Job: hold the lower right corner (seen from outside) of a framed solar panel on a buoy's rail. The panel is 35 mm thick, weighs 16 kg, slopes at 51° and slides in from above.

Datum: the panel's rear lower edge at its right end.
- The panel's rear face has a 9 mm hole for M8, 100 mm in from the end and 20 mm up the slope.
- The rail is a level 38.1 mm square tube, parallel to the edge. Its centre line lies 91 mm toward the buoy's middle, and its top is 30 mm higher than the datum. It stops short of the panel's end, by 51 mm on its centre line and 40 mm on its outer edge; there the frame turns inward.
- Upright M8 bolts pass through the rail on its centre line, 78 and 150 mm in from the panel's end.
- On the panel's front, a corner cover's flange ends 36 mm up from the lower edge. Stay below it.

Load: allow half the panel's weight at 2 g, 160 N. It stands just above lake water. 600 a year.

One strip of sheet can be the foot on the rail, the back plate, the heel under the panel and the lip over its front. Cut by laser and bent, it needs no welding and no tool of its own, which suits 600 a year. 5052-H32 bends well and stands lake air once powder coated.

The foot lies flat on the rail and turns by 51° into the back plate. The heel leaves 4 mm below the panel's edge. The lip stands 1 mm off the glass side and laps it by 24 mm, so the panel slides in freely and stays clear of the cover's flange.

The foot overhangs the rail, and of its 238 mm width the outer 78 mm lie past the rail's end. With 160 N at the panel's front edge, 100 mm beyond the rail, the 160 mm that stand on it, 3.04 mm thick, bend at 16,000 / 246 = 65 MPa, against a yield of about 193 MPa.

Three 9 mm holes take the M8 bolts: two in the foot, one in the back. A bent tab closes the outer end.

The part in CadQuery (millimetres):

```python
"""Right shoe. Wraps the panel's lower edge and stands on the rail.

Origin: the middle of the panel's upper edge, on its front face; x runs to the right, y up the slope, z out of the face.
The brief's datum is at (790, -808, -35).
"""

import math
import cadquery as cq

CLEAR = {2.5: 2.9, 3: 3.4, 4: 4.5, 5: 5.5, 6: 6.6, 8: 9}
THIN = 1.9
SKIN = 2.28
PLATE = 3.04
THICK = 4.76
BEND_R = {THIN: 2, SKIN: 2.5, PLATE: 4, THICK: 6}
KEEL_Z = 210
EAVE_Z = 440  # the panels' lower edge
FLOAT_L = 1200
FLOAT_H = 200
DECK_Z = KEEL_Z + FLOAT_H
BRACKET_BOLT = 40
PANEL_W = 808
PANEL_T = 35
SLOPE, RIDGE_R = 51, 500
RIDGE_Z = EAVE_Z + PANEL_W * math.sin(math.radians(SLOPE))
HOLE_V = 20  # rear holes, from the long edges
TUBE = 38.1
RAIL_TOP = DECK_Z + TUBE
OUTER_R = 890
SHOE_IN, SHOE_OUT, SHOE_END = 590, 828, 835
SHOE_LIP_V, SHOE_HEEL_V, SHOE_GAP, SHOE_TAB = 784, 815, 1, 33
SHOE_PANEL_BOLT, SHOE_BOLTS = 690, (FLOAT_L / 2 + BRACKET_BOLT, 712)


def sin(a):
    return math.sin(math.radians(a))


def cos(a):
    return math.cos(math.radians(a))


PANEL = cq.Location((0, -RIDGE_R, RIDGE_Z), (1, 0, 0), SLOPE)


def strip(t, *points):
    """Section of bent sheet: one face follows the points, and the metal lies to their right."""
    line = [cq.Vector(*p) for p in points]
    ways = [(b - a).normalized() for a, b in zip(line, line[1:])]
    rights = [cq.Vector(w.y, -w.x) for w in ways]
    other = [p + (a + b) * (t / (1 + a.dot(b))) for p, a, b in zip(line, [rights[0], *rights], [*rights, rights[-1]])]
    sketch = cq.Sketch().polygon([*line, *other[::-1], line[0]])
    for k in range(1, len(line) - 1):
        inner, outer = (line[k], other[k]) if ways[k - 1].cross(ways[k]).z > 0 else (other[k], line[k])
        for corner, radius in ((inner, BEND_R[t]), (outer, BEND_R[t] + t)):
            sketch = sketch.vertices(cq.selectors.NearestToPointSelector(corner.toTuple())).fillet(radius).reset()
    return sketch


HEEL_BOLTS = [(s * SHOE_PANEL_BOLT, HOLE_V - PANEL_W, -PANEL_T) for s in (-1, 1)]

front, back = SHOE_GAP + PLATE, -PANEL_T - PLATE
flat = PANEL.inverse
knee = (RAIL_TOP - RIDGE_Z - back * cos(SLOPE)) / sin(SLOPE)
toe = (flat * cq.Location((0, -OUTER_R + TUBE / 2, RAIL_TOP))).toTuple()[0]
r = BEND_R[PLATE] + PLATE

wrap = (
    cq.Workplane("YZ", origin=(SHOE_IN, 0, 0))
    .placeSketch(strip(PLATE, (toe[1], toe[2]), (knee, back), (-SHOE_HEEL_V, back), (-SHOE_HEEL_V, front), (-SHOE_LIP_V, front)))
    .extrude(SHOE_OUT - SHOE_IN)
)
tab = (
    cq.Workplane("XY", origin=(0, 0, back + r + 1))
    .placeSketch(strip(PLATE, (SHOE_END + 1, SHOE_TAB - SHOE_HEEL_V), (SHOE_END + 1, -SHOE_HEEL_V), (SHOE_OUT - 5, -SHOE_HEEL_V)))
    .extrude(front - back - 2 * r - 2)
)
heel_hole = cq.Workplane("XY", origin=HEEL_BOLTS[1]).circle(CLEAR[8] / 2).extrude(2 * PLATE, both=True)
rail_holes = (
    cq.Workplane(cq.Plane(flat * cq.Location((0, -OUTER_R, RAIL_TOP))))
    .pushPoints([(u, 0) for u in SHOE_BOLTS])
    .circle(CLEAR[8] / 2)
    .extrude(2 * PLATE, both=True)
)

result = wrap.union(tab).cut(heel_hole).cut(rail_holes)
```
